Two level quartz tubes, 12 mm across and 750 W each, lose half their radiation backward; this part throws it forward in a broad beam. From the body's centre (x up, y forward), the tubes lie at x ±44.5, y 3. Steel end plates, 1 mm thick and 366 mm apart, have slots 10 by 1.2 mm at x ±98, y 19, inclined 50°, and at x ±11, y −14, inclined 28°. The left plate must slide off for repairs. The back cover's inner face is at y −49 out to x ±55, then slants to x ±128, y −5. A cut-out with two M3 screws 24 mm apart sits on the back, above the upper tube, near mid-length, with a fuse clip on one M3 screw beside it, and an M4 earth screw is needed. The back cover has vents every 21.5 mm, one of them at mid-length; the cut-out's live tabs must lie between two vents. Expect about 115 °C in use; 60,000 a year.

Aluminium 1050-H14 comes as bright, film-covered strip, so nothing has to be polished. At 0.5 mm it is pierced flat, roll-formed and cut off.

Each tube gets its own trough of 45 mm radius, with a ridge between, because one shared trough would have its focus midway between the tubes. The tube lies about 26 mm from the surface, just beyond the 22 mm focus, and the beam stays broad. Straight flanks open to 234 mm, and a small turned-back lip ends each edge.

Four 8 mm tabs at each end enter the plates' slots. The right ones are bent over. The left ones stay straight and pointed, so that plate slides on and off. The sheet is 365 mm long, which leaves 1 mm to grow; a rise of 95 K takes 0.8 mm. Holes for cut-out, clip and earth screw are pierced in the straight flanks.

CAD program (FreeCAD, mm):

```python
"""Reflector. Twin troughs. Four tabs are bent over the right plate; four stay straight in the left plate's slots, where the hot
sheet can grow and the plate slides off to change an element."""

from math import copysign, cos, radians, tan

import FreeCAD as App
import Part
from FreeCAD import Vector

INNER = 183  # middle to an end plate
BEND_R = 1
VENT_PITCH = 21.5
PLATE_T = 1
OUTER = INNER + PLATE_T
CLEAR_D = 4.5
FOIL = 0.5
RIDGE_Y, TROUGH, TROUGH_R, MOUTH, LIP = -8, (52, -36), 45, (117, 42), (122, 38)
TABS = ((1, 30), (2, 47), (3, 12), (4, 71.5))  # flank and distance along it
TAB_W = 8
TAB_L = 4
TAB_R = 0.5
TAB_POINT = 2
END_PLAY = 1  # the reflector's room to grow
FREE_END = END_PLAY - INNER
CUTOUT_AT = 68
CUTOUT_PITCH = 24
CUTOUT_HOLE = 3.4
CUTOUT_Z = -VENT_PITCH / 2  # the cut-out's tabs lie between two vents of the back cover
CLIP = (4, -38)
BOND_AT, BOND_Z = 33, 160  # the reflector's own earth stud


def both_ways(half):
    """A path (x, y, radius) from its right half; a point at x = 0 stands once."""
    return [(-x, y, r) for x, y, r in half[::-1] if x] + list(half)


def left(way):
    return Vector(-way.y, way.x, 0)


def on_side(path, i, along, z=0):
    """The placement on side i of a path: x along it, z into the metal."""
    start, end = Vector(*path[i][:2]), Vector(*path[i + 1][:2])
    way = (end - start).normalize()
    turn = App.Rotation(way, Vector(0, 0, -1), left(way))
    return App.Placement(start + way * along + Vector(0, 0, z), turn)


REFLECTOR = both_ways([(0, RIDGE_Y, 2), (*TROUGH, TROUGH_R), (*MOUTH, BEND_R), (*LIP, 0)])
CUTOUT, BOND = on_side(REFLECTOR, 4, CUTOUT_AT, CUTOUT_Z), on_side(REFLECTOR, 1, BOND_AT, BOND_Z)


def line(start, end):
    return Part.LineSegment(start, end).toShape()


def trace(side):
    """Lines and arcs through the points of one face of the sheet."""
    edges = []
    for i in range(1, len(side) - 1, 3):
        edges.append(line(side[i - 1], side[i]))
        edges.append(Part.Arc(side[i], side[i + 1], side[i + 2]).toShape())
    return edges + [line(side[-2], side[-1])]


def section(path, t):
    """A sheet of thickness t on the left of a path, with its bends."""
    points = [Vector(*p[:2]) for p in path]
    ways = [(b - a).normalize() for a, b in zip(points, points[1:])]
    stations = [(points[0], ways[0])]
    for p, (_, _, r), u, v in zip(points[1:-1], path[1:-1], ways, ways[1:]):
        half = u.getAngle(v) / 2
        run = r * tan(half)
        middle = p + (v - u).normalize() * (r / cos(half) - r)
        stations += [(p - u * run, u), (middle, (u + v).normalize()), (p + v * run, v)]
    stations.append((points[-1], ways[-1]))

    near = [p for p, _ in stations]
    far = [p + left(way) * t for p, way in stations]
    edges = trace(near) + [line(near[-1], far[-1])] + trace(far[::-1]) + [line(far[0], near[0])]
    return Part.Face(Part.Wire(edges))


def straight_tab(start, end):
    """A pointed tab from z = start to z = end."""
    shoulder = end - copysign(TAB_POINT, end)
    points = [
        Vector(-TAB_W / 2, -start, 0),
        Vector(-TAB_W / 2, -shoulder, 0),
        Vector(-TAB_W / 2 + TAB_POINT, -end, 0),
        Vector(TAB_W / 2 - TAB_POINT, -end, 0),
        Vector(TAB_W / 2, -shoulder, 0),
        Vector(TAB_W / 2, -start, 0),
    ]
    return Part.Face(Part.makePolygon(points + points[:1])).extrude(Vector(0, 0, FOIL))


def bent_tab():
    outside = OUTER + FOIL
    path = [(-INNER, FOIL, 0), (-outside, FOIL, TAB_R + FOIL), (-outside, -TAB_R - TAB_L, 0)]
    profile = section(path, FOIL)
    profile.Placement = App.Placement(
        Vector(-TAB_W / 2, 0, 0),
        App.Rotation(Vector(0, 1, 0), Vector(0, 0, 1), Vector(1, 0, 0)),
    )
    tab = profile.extrude(Vector(TAB_W, 0, 0))
    corners = [e for e in tab.Edges if e.CenterOfMass.z < -TAB_L and e.Length < TAB_W / 2]
    return tab.makeChamfer(TAB_POINT, corners)


def drill(place, x, y, d):
    """A cutter for a hole through the sheet at x, y of a placement."""
    return Part.makeCylinder(d / 2, 4, Vector(x, y, -2)).transformed(place.toMatrix())


TAB_END = OUTER - TAB_R + radians(90) * (TAB_R + FOIL / 2) + TAB_L

GUARD_SCREWS = [(-CUTOUT_PITCH / 2, 0), (CUTOUT_PITCH / 2, 0), CLIP]  # of cut-out and fuse
bent = True

reflector = section(REFLECTOR, FOIL).extrude(Vector(0, 0, INNER - FREE_END))
reflector = reflector.translated(Vector(0, 0, FREE_END))
for x, y in GUARD_SCREWS:
    reflector = reflector.cut(drill(CUTOUT, x, y, CUTOUT_HOLE))
reflector = reflector.cut(drill(BOND, 0, 0, CLEAR_D))

tabs = [bent_tab() if bent else straight_tab(INNER, TAB_END), straight_tab(FREE_END, -TAB_END)]
for at in TABS:
    place = on_side(REFLECTOR, *at)
    for tab in tabs:
        reflector = reflector.fuse(tab.transformed(place.toMatrix()))

result = reflector.removeSplitter()
Part.show(result)
```
